A generator's alternator breathes through a plastic duct that is open at its back and at one side. Close the back, and screen the side mouth against fingers. The brushes and fuses behind it must stay reachable for service.

Datum: the alternator's axis, x toward the rear wall, z up; y = 0 at the duct's back face.

- Back flange: within x = -206 to 302 and z = -182 to 170, its lower corners cut off at a slant. Bosses for 4.2 mm tapping screws at (-211, 120), (-211, -70), (0, 175), (280, 175), (280, -111).
- Mouth: faces rearward at x = 302, from z = -100 to 164, and 98 mm deep in y.
- The rear wall's inner face is at x = 319. The wall turns round the enclosure's end: from x = 240 on it stands across the duct's back, with its folded edge at y = 36 and its inner face at y = 64. It stays on for service, as the house's gas pipe and cables pass through it.
- A frame of sponge strip on that wall, 20 mm thick, presses on the screen's rim. Its opening spans y = -91 to -5 and z = -96 to 160.
- Air: 0.083 m³/s in through the mouth.
- A hot tail pipe passes with its underside at z = 230.
- Damp air; 20,000 a year.

Back and mouth meet at a right angle. A folded screen covers the mouth and the end of the back, a flat plate covers the rest, and five screws hold them. The loads are the fan's suction and the push of the sponge strip, which the mouth's rim takes from behind, so 1 mm galvanised steel is enough; it also stands the heat of the tail pipe, 44 mm above its top edge.

The program draws the screen. The flat plate is a part of its own, and is asked of its designer in this size: 1 mm galvanised steel, with corners (x, z, radius) at (-222, 186, 20), (-222, -100, 40), (-120, -181, 40), (50, -181, 40), (170, -122, 40), (220, -122, 3) and (220, 186, 3), and holes at (-211, 120), (-211, -70), (0, 175) and (195, -114). So it follows the duct's outline with its slanted lower corners, and reaches past the screw bosses. The holes in both pieces are 4.5 mm.

The flap folds over the mouth at x = 303, in the gap before the rear wall. It has 42 slots, 8 × 38 mm, in two columns at 12 mm pitch. Eight millimetres stops a finger. Together they open about 122 cm², so the air passes at 0.083 / 0.0122 = 7 m/s. Two columns, instead of slots across the full depth, leave a strip down the middle that keeps the thin bars stiff. The screen is pierced, blanked, joggled and folded, the plate only pierced and blanked.

In one piece, the cover could not come off for service: its flap must move 102 mm back to clear the duct, and the rear wall's edge stops the plate after 35 mm. So it is split in two. The flat plate, from x = -222 to 220, is on the three screws at x = -211 and 0. With these out it slides 10 mm away from the screen, comes out past the wall and bares the brushes and fuses. The folded screen, from x = 210 on, stays on the two screws at x = 280; a 1.2 mm joggle lets its edge lap 10 mm over the plate, with 0.2 mm of play.

The cover is steel on a plastic duct, and without an earth a loose lead from the brushes or fuses would make it live. Its own screws grip only in plastic, which is no sure contact. So each piece has one more 4.5 mm hole, in the strip that stands out below the duct: at x = 195 in the plate and x = 245 in the screen, both at z = -114. An M4 screw with toothed washer and nut holds an earth lead there. The two leads are asked of the wiring's designer: 2.5 mm², from an M4 ring to the earth bolt on the stator's shell, 300 mm long for the screen and 500 mm for the plate, which can then be laid aside with its lead on.

CAD program (build123d, mm):

```python
"""Screen of the duct cover. Folds over the duct's mouth, and laps over the flat plate on its back, which comes off for service. Here the duct's back face is at y = 530"""

import math
from build123d import *

REAR_X = 321
WALL_T = 2
FRAME_REAR_X = REAR_X - WALL_T
SMALL_CLEAR = 4.5
DUCT_Y = (432, 530)
DUCT_MOUTH_X = FRAME_REAR_X - 17
DUCT = [(-200, 164, 20), (-200, -100, 60), (-110, -176, 60), (40, -176, 60), (170, -100, 60), (400, -100), (400, 164)]
DUCT_COVER_T, DUCT_COVER_SCREWS = 1, [(280, 175), (280, -111)]  # the duct's other three screws hold the plate
DUCT_PLATE_X, DUCT_COVER_LAP, DUCT_COVER_JOGGLE = 220, 10, 1.2  # the plate's rear edge, and the screen's lap over it, with 0.2 of play
DUCT_COVER_EARTH = (245, -114)  # M4 screw for the earth lead, below the duct
WAYS = {"x": Vector(1, 0, 0), "y": Vector(0, 1, 0), "z": Vector(0, 0, 1)}


def across(axis, at):
    """The sketch plane square to an axis. Its (u, v) are (y, z) across x, (x, z) across y and (x, y) across z."""
    return {"x": Plane.YZ.offset(at), "y": Plane.XZ.offset(-at), "z": Plane.XY.offset(at)}[axis]


def rounded_path(points, radii, closed):
    """Lines through the points, with an arc of each radius in its corner."""
    edges, stops = [], []
    for k, (here, radius) in enumerate(zip(points, radii)):
        if not radius:
            stops.append((here, here))
            continue
        back, on = (points[k - 1] - here).normalized(), (points[(k + 1) % len(points)] - here).normalized()
        half = math.radians(back.get_angle(on)) / 2
        reach = radius / math.tan(half)
        stops.append((here + back * reach, here + (back + on).normalized() * (radius / math.sin(half) - radius), here + on * reach))
    for k, stop in enumerate(stops):
        if len(stop) == 3:
            edges.append(Edge.make_three_point_arc(*stop))
        following = stops[(k + 1) % len(stops)][0]
        if (closed or k + 1 < len(stops)) and (following - stop[-1]).length > 1e-6:
            edges.append(Edge.make_line(stop[-1], following))
    return Wire(edges)


def area_of(corners):
    return sum(a[0] * b[1] - b[0] * a[1] for a, b in zip(corners, [*corners[1:], corners[0]])) / 2


def outline(corners):
    corners = corners if area_of(corners) > 0 else corners[::-1]
    return Face(rounded_path([Vector(c[0], c[1]) for c in corners], [c[2] if len(c) > 2 else 0 for c in corners], True))


def discs(diameter, places=((0, 0),)):
    return [Pos(u, v) * Face(Wire.make_circle(diameter / 2)) for u, v in places]


def slot(width, a, b):
    """A slot between the centres of its round ends."""
    turn = math.degrees(math.atan2(b[1] - a[1], b[0] - a[0]))
    with BuildSketch() as sketch:
        with Locations(((a[0] + b[0]) / 2, (a[1] + b[1]) / 2)):
            SlotCenterToCenter(math.dist(a, b), width, rotation=turn)
    return sketch.face()


def mitre(before, here, after, distance):
    """A corner moved to the left of its path, and whether the path turns left there."""
    a, b = (Vector(q[0] - p[0], q[1] - p[1]).normalized() for p, q in ((before or here, here if before else after), (here if after else before, after or here)))
    shift = Vector(-a.Y - b.Y, a.X + b.X) * (distance / (1 + a.dot(b)))
    return here[0] + shift.X, here[1] + shift.Y, a.cross(b).Z > 0


def folded(thickness, path):
    """The section of bent sheet that lies to the left of a path. The inside radius is one thickness unless a corner gives its own."""
    near, far = [], []
    for k, corner in enumerate(path):
        bend = 0 < k < len(path) - 1
        u, v, left = mitre(path[k - 1] if k else None, corner, path[k + 1] if k + 1 < len(path) else None, thickness)
        inside = corner[2] if len(corner) > 2 else thickness
        near.append((corner[0], corner[1], bend and inside + thickness * left))
        far.append((u, v, bend and inside + thickness * (not left)))
    return outline(near + far[::-1])


def pad(axis, start, end, sketch, mode=Mode.ADD, at=Location()):
    """Extrudes one face or several from start to end along an axis, in the frame at."""
    faces = [at * across(axis, start).location * face for face in (sketch if isinstance(sketch, list) else [sketch])]
    way = (at * Pos(WAYS[axis] * (end - start))).position - at.position
    extrude(faces, way.length, dir=way.normalized(), mode=mode)


def cut(axis, start, end, sketch, at=Location()):
    pad(axis, start, end, sketch, Mode.SUBTRACT, at)


def round_corners(builder, thickness, radius):
    """Rounds the corners of a sheet piece's outline, but for those that a bend runs into."""
    on_curves = {corner for face in builder.faces() if face.geom_type != GeomType.PLANE for corner in face.vertices()}
    fillet([edge for edge in builder.edges() if abs(edge.length - thickness) < 1e-4 and not on_curves & set(edge.vertices())], radius)


(y0, y1), x, (low, high) = DUCT_Y, DUCT_MOUTH_X + DUCT_COVER_T, (corner[1] for corner in DUCT[-2:])
with BuildPart() as part:
    pad("z", -122, 186, folded(DUCT_COVER_T, [(DUCT_PLATE_X - DUCT_COVER_LAP, y1 + DUCT_COVER_JOGGLE), (DUCT_PLATE_X + 2, y1 + DUCT_COVER_JOGGLE),
                                              (DUCT_PLATE_X + 5, y1), (x - 5, y1)]))  # the screen's back, joggled over the plate
    pad("z", low - 6, high + 6, folded(DUCT_COVER_T, [(x - 10, y1), (x, y1), (x, y0 - 4)]))
    cut("x", x, x + DUCT_COVER_T, [slot(8, (y, z), (y + 30, z)) for y in (y0 + 13, y1 - 43) for z in range(low + 12, high - 8, 12)])
    round_corners(part, DUCT_COVER_T, 3)
    cut("y", y1, y1 + DUCT_COVER_T, discs(SMALL_CLEAR, [*DUCT_COVER_SCREWS, DUCT_COVER_EARTH]))

result = part.part
```
